- Front end of a 25 mm bore air cylinder; carries the bearings of three sliding rods. Datum: outer face, z inward, port side -y.
- Barrel face at z = 12.75: 26 H8 seat, 2.6 deep, 23 x 1.5 O-ring; 3 mm dowel standing 3 out at (6, -16.5).
- Screws at (13, 13) and (-13, -13): heads 12 x 7, neck 7.5, shank 15, 9.5 of it in the barrel.
- Axis: 10 mm rod, bush 13 x 8, seal 14 x 4.4 with a 15.5 snap bead.
- (-13, 13) and (13, -13): 6 mm unsealed rods, bushes 9 x 10, blind channels behind.
- A 17 mm cushion lands at z = 13.45 with 1,400 N. The piston's rim, 2.85 behind its face, and 11.2 hub end, 0.65 behind, may touch after 0.85.
- M5 port. 10 bar, proof 15.
- Inside the barrel's outline: 40 square, 1.5 rib, three switch slots.
- 5,000 a year.

Three rods must slide together without binding, so their bush seats and the seal's seat are bored in one clamping. The blank is 6061 flat bar, milled and anodised; a casting could show pores in these seats.

On the axis, the seal's seat is 4.6 deep with a 15.6 groove for its bead. The 13 mm bush seat follows, and then an 11 mm hole. The guide bushes sit 0.3 below the face, with about 2.2 of metal outside them.

A straight drilling from the port would hit the rod bush. Two crossing 2 mm holes go round it instead and come out 9 from the axis, in the floor of the 20.4 recess. That recess is 2 deep, so the spigot meets the piston only after 0.85 of cushion give.

Shallow grooves, 2 wide and 0.5 deep, vent the blind guide channels to the outside. The two screws share 1,400 N, or 700 N each.

The part in CadQuery (millimetres):

```python
"""Front cap."""

import math

import cadquery as cq

BODY_LENGTH = 79.5
BARREL_LENGTH = 54
CAP_THICK = (BODY_LENGTH - BARREL_LENGTH) / 2
SCREW_SQUARE = 26  # UNITOP compact cylinder pattern for bore 25
CORNER = SCREW_SQUARE / 2
EDGE, FINE_EDGE = 0.3, 0.15  # broken edges and lead-ins
PITCH = {4: 0.7, 5: 0.8, 6: 1.0}
DRILL_POINT = 140
BARREL_SIDE = 40
CAP_SIDE = 39.6
CORNER_RADIUS = 7
RIB_HEIGHT = 1.5
RIB_WIDTH, RIB_SLOPE = 14, 30
RIB_CREST_RADIUS, RIB_FOOT_RADIUS = 2, 4.5
SLOT_MOUTH = 5.2  # T-slot for size 8 cylinder switches
SLOT_WIDTH, SLOT_HEIGHT = 6.5, 3.8  # the room behind its lips
SLOT_RADIUS = 1.7  # round enough for an end mill
SLOT_FLOOR = 15.2  # from the axis
LIP_RADIUS = 0.4
MOUTH_D = 26
CHANNEL_D = 7  # room for a guide rod
DOWEL_D = 3
DOWEL_X, DOWEL_Y = 6, -16.5
DOWEL_SLIP_D, DOWEL_SLIP_DEPTH = DOWEL_D + 0.03, 3.4  # the cap's hole
DOWEL_DRILL, DOWEL_DRILL_PAST = 2.8, 0.8  # ahead of the reamer
SPIGOT_D = MOUTH_D - 0.06
SPIGOT_LENGTH = 2.7
GLAND_DEPTH, GLAND_WIDTH = 1.2, 1.9  # 18 to 20 % squeeze, 78 % fill
CAP_GLAND_D = MOUTH_D - 2 * GLAND_DEPTH
RECESS_D, RECESS_DEPTH = 20.4, 2  # the cushion lands on its floor
RECESS_FLOOR = CAP_THICK + SPIGOT_LENGTH - RECESS_DEPTH
POCKET_D = 12.6
POCKET_DEPTH = 7.25
POCKET_LIP = 10.5  # from the axis to where a pocket opens through the corner
SLEEVE_HOLE = 8.2
PORT_THREAD = 5  # M5 air port
PORT_FROM_END = 8
PORT_DEPTH, PORT_DRILLED = 5.5, 7.5
PORT_FACE = CAP_SIDE / 2 + RIB_HEIGHT
AIR_D = 2
SEAL_D = 14
SEAL_DEPTH = 4.6
CATCH_D, CATCH_FROM, CATCH_WIDTH = 15.6, 0.9, 1.5  # groove for the rod seal's bead
ROD_BUSH_D, ROD_BUSH_LENGTH = 13, 8
GUIDE_BUSH_D = 9
GUIDE_BUSH_LENGTH = 10
GUIDE_SEAT_DEPTH = GUIDE_BUSH_LENGTH + EDGE
ROD_HOLE = 11
AIR_RADIUS = 9  # where the front port's drilling enters the bore
AIR_ACROSS = PORT_FACE - AIR_RADIUS + AIR_D / 4  # depths of the two crossing drillings
AIR_ALONG = RECESS_FLOOR - PORT_FROM_END + AIR_D / 4
VENT_WIDTH, VENT_DEPTH = 2, 0.5  # lets a guide channel breathe
GUIDE_CORNERS = [(CORNER, CORNER), (-CORNER, -CORNER)]
SCREW_CORNERS = [(-CORNER, CORNER), (CORNER, -CORNER)]
CAP_GUIDES = [(-x, y) for x, y in GUIDE_CORNERS]
CAP_SCREWS = [(-x, y) for x, y in SCREW_CORNERS]
CAP_DOWEL = (DOWEL_X, DOWEL_Y)
VENTS = [(CAP_GUIDES[0], (-BARREL_SIDE / 2, CORNER)), (CAP_GUIDES[1], (CORNER, -BARREL_SIDE / 2))]
PORT_PLANE = cq.Plane(origin=(0, -PORT_FACE, PORT_FROM_END), xDir=(1, 0, 0), normal=(0, -1, 0))


def core_d(thread):
    return thread - PITCH[thread]


def point_length(d):
    return d / 2 / math.tan(math.radians(DRILL_POINT / 2))


def turned(*points):
    """A turned shape from the (radius, z) corners of its half section."""
    return cq.Workplane("XZ").polyline(points).close().revolve(360, (0, 0), (0, 1))


def cylinder(d, length, z=0, centres=((0, 0),)):
    """Upright cylinders that stand on height z."""
    return cq.Workplane("XY", origin=(0, 0, z)).pushPoints(centres).circle(d / 2).extrude(length)


def drilled(d, depth):
    """Half section of a drilled hole that runs down from z = 0."""
    return [(d / 2, -depth), (0, -depth - point_length(d)), (0, 0)]


def blind_hole(d, depth):
    return turned((d / 2, 0), *drilled(d, depth))


def tapped_hole(thread, tapped, depth, sink=FINE_EDGE):
    """A countersunk blind thread that runs down from z = 0."""
    r, core = thread / 2, core_d(thread)
    return turned((r + sink, 0), (r, -sink), (r, -tapped), (core / 2, -tapped), *drilled(core, depth))


def dowel_hole(d, depth):
    """A countersunk, reamed blind hole that runs down from z = 0."""
    r = d / 2
    return turned(
        (r + EDGE, 0),
        (r, -EDGE),
        (r, -depth),
        (DOWEL_DRILL / 2, -depth),
        *drilled(DOWEL_DRILL, depth + DOWEL_DRILL_PAST),
    )


def rims(part, z, *diameters):
    """The full circles of those diameters at height z."""
    return part.edges("%CIRCLE").filter(
        lambda e: abs(e.Center().z - z) < 0.01
        and e.IsClosed()
        and any(abs(2 * e.radius() - d) < 0.01 for d in diameters)
    )


def plain_outline(side):
    """A rounded square with the port rib."""
    half, crest = side / 2, RIB_WIDTH / 2
    foot = crest + RIB_HEIGHT / math.tan(math.radians(RIB_SLOPE))
    rib = [(-foot, -half), (-crest, -half - RIB_HEIGHT), (crest, -half - RIB_HEIGHT), (foot, -half), (-foot, -half)]
    return (
        cq.Sketch()
        .rect(side, side)
        .vertices()
        .fillet(CORNER_RADIUS)
        .reset()
        .polygon(rib)
        .clean()
        .vertices("<Y")
        .fillet(RIB_CREST_RADIUS)
        .reset()
        .vertices()
        .filter(lambda v: abs(abs(v.X) - foot) < 0.01)
        .fillet(RIB_FOOT_RADIUS)
        .reset()
    )


def outline(side):
    """The cap's section, which follows the barrel's: switch slots in the three faces without the rib."""

    def around(radius):
        return [cq.Location((0, 0, 0), (0, 0, 1), a) * cq.Location((radius, 0, 0)) for a in (0, 90, 180)]

    room = cq.Sketch().rect(SLOT_HEIGHT, SLOT_WIDTH).vertices().fillet(SLOT_RADIUS).reset()
    return (
        plain_outline(side)
        .push(around(SLOT_FLOOR + SLOT_HEIGHT / 2))
        .each(lambda loc: room.moved(loc), mode="s")
        .reset()
        .push(around(side / 2))
        .rect(SLOT_HEIGHT, SLOT_MOUTH, mode="s")
        .reset()
        .vertices()
        .filter(lambda v: abs(min(abs(v.X), abs(v.Y)) - SLOT_MOUTH / 2) < 0.01)
        .fillet(LIP_RADIUS)
        .reset()
    )


def pockets(corners):
    """Round pockets for the collar screws' heads, open through the corners."""
    reach = (POCKET_LIP + POCKET_D / 2) / CORNER
    openings = (
        cq.Workplane("XY")
        .pushPoints([(x * reach, y * reach) for x, y in corners])
        .rect(POCKET_D, POCKET_D)
        .extrude(POCKET_DEPTH)
    )
    return cylinder(POCKET_D, POCKET_DEPTH, centres=corners).union(openings)


def cap_blank(corners):
    """The cap before its seal and bush seats, air drillings and vents are cut. The outer face is z = 0."""
    cap = cq.Workplane("XY").placeSketch(outline(CAP_SIDE)).extrude(CAP_THICK)
    cap = cap.cut(pockets(corners)).faces("<Z").edges().chamfer(EDGE)
    cap = cap.cut(cylinder(SLEEVE_HOLE, CAP_THICK, centres=corners))
    cap = rims(cap, POCKET_DEPTH, SLEEVE_HOLE).chamfer(EDGE)
    # Spigot, with the O-ring's groove at its root
    cap = cap.union(cylinder(CAP_GLAND_D, GLAND_WIDTH, CAP_THICK))
    cap = cap.union(cylinder(SPIGOT_D, SPIGOT_LENGTH - GLAND_WIDTH, CAP_THICK + GLAND_WIDTH))
    cap = rims(cap, CAP_THICK + SPIGOT_LENGTH, SPIGOT_D).chamfer(EDGE)
    cap = cap.cut(cylinder(RECESS_D, RECESS_DEPTH, RECESS_FLOOR))
    port = tapped_hole(PORT_THREAD, PORT_DEPTH, PORT_DRILLED)
    cap = cap.cut(cq.Workplane(obj=port.val().moved(cq.Location(PORT_PLANE))))
    return cap.cut(dowel_hole(DOWEL_SLIP_D, DOWEL_SLIP_DEPTH).translate((*CAP_DOWEL, CAP_THICK)))


cap = (
    cap_blank(CAP_SCREWS)
    # Seats of rod seal and rod bush
    .cut(cylinder(ROD_HOLE, RECESS_FLOOR))
    .cut(cylinder(ROD_BUSH_D, SEAL_DEPTH + ROD_BUSH_LENGTH))
    .cut(cylinder(SEAL_D, SEAL_DEPTH))
    .cut(cylinder(CATCH_D, CATCH_WIDTH, CATCH_FROM))
    # Seats of the guide bushes
    .cut(cylinder(CHANNEL_D, CAP_THICK, centres=CAP_GUIDES))
    .cut(cylinder(GUIDE_BUSH_D, GUIDE_SEAT_DEPTH, centres=CAP_GUIDES))
)
cap = (
    rims(cap, 0, SEAL_D, GUIDE_BUSH_D)
    .add(rims(cap, SEAL_DEPTH, ROD_BUSH_D))
    .add(rims(cap, RECESS_FLOOR, ROD_HOLE))
    .chamfer(EDGE)
)
# Two crossing drillings lead from the port past the bush
across = blind_hole(AIR_D, AIR_ACROSS)
cap = cap.cut(cq.Workplane(obj=across.val().moved(cq.Location(PORT_PLANE))))
cap = cap.cut(blind_hole(AIR_D, AIR_ALONG).translate((0, -AIR_RADIUS, RECESS_FLOOR)))
for (x0, y0), (x1, y1) in VENTS:
    vent = (
        cq.Workplane("XY", origin=((x0 + x1) / 2, (y0 + y1) / 2, CAP_THICK))
        .rect(abs(x1 - x0) + VENT_WIDTH, abs(y1 - y0) + VENT_WIDTH)
        .extrude(-VENT_DEPTH)
    )
    cap = cap.cut(vent)

result = cap
```
